We need the drawing board for a child's easel: matt green, used with chalk and wiped with felt, indoors.

Take the middle of its top edge as datum. Two legs carry it from behind, their flat front faces in one plane. Each face covers 26 to 57 mm from the middle line at the top edge, and 130 to 161 mm at 400 mm down. The board is glued and pinned to them, and also has to keep them from spreading. A strip 214 mm long laps 15 mm over the middle of the top edge; its recess will be cut to suit the board.

Clear drawing surface: at least 500 x 350 mm. Room: 700 mm wide, 460 mm high. Mass: 0.9 kg at most.

A firm chalk stroke is 8 N. The worst case is 20 N on an upper corner, 25 mm in from both edges, with the easel held. Yearly number: 20,000.

I make the board 600 x 400 mm, which leaves 385 mm uncovered below the strip. The upper corners then hang far outside the legs, and they decide the thickness.

The 20 N push acts 205 mm from the leg's edge. Spread over a strip 120 mm wide, it gives 20 x 205 / (120 x 4² / 6) = 13 MPa in 4 mm MDF, about half its strength. With 3 mm it would be 23 MPa, with 2.4 times the give. With 6 mm the board would weigh about 1.1 kg, over the limit; at 4 mm it is 0.7 kg.

MDF comes flat and smooth in stock sheets and can be routed to outline without tooling of its own. The corners have a 25 mm radius, so there is no point for a child to run into and the cutter goes round in one pass. The front edge is eased at 1 mm, the back left square against the legs. Chalkboard paint goes on all over, because a board coated on one side only would warp.

The part in FreeCAD (millimetres):

```python
"""Panel. Origin in the middle of the back."""

import FreeCAD as App
import Part
from FreeCAD import Vector

PANEL_W, PANEL_H, PANEL_R = 600, 400, 25
PANEL_T = 4  # stock sheet, thick enough for the free upper corners
PANEL_EDGE_R = 1  # eased front edge

panel = Part.makeBox(PANEL_W, PANEL_H, PANEL_T, Vector(-PANEL_W / 2, -PANEL_H / 2, 0))

corners = [e for e in panel.Edges if e.BoundBox.ZLength > PANEL_T / 2]
panel = panel.makeFillet(PANEL_R, corners)

front = [e for e in panel.Edges if e.BoundBox.ZMin > PANEL_T / 2]
result = panel.makeFillet(PANEL_EDGE_R, front)

Part.show(result)
```
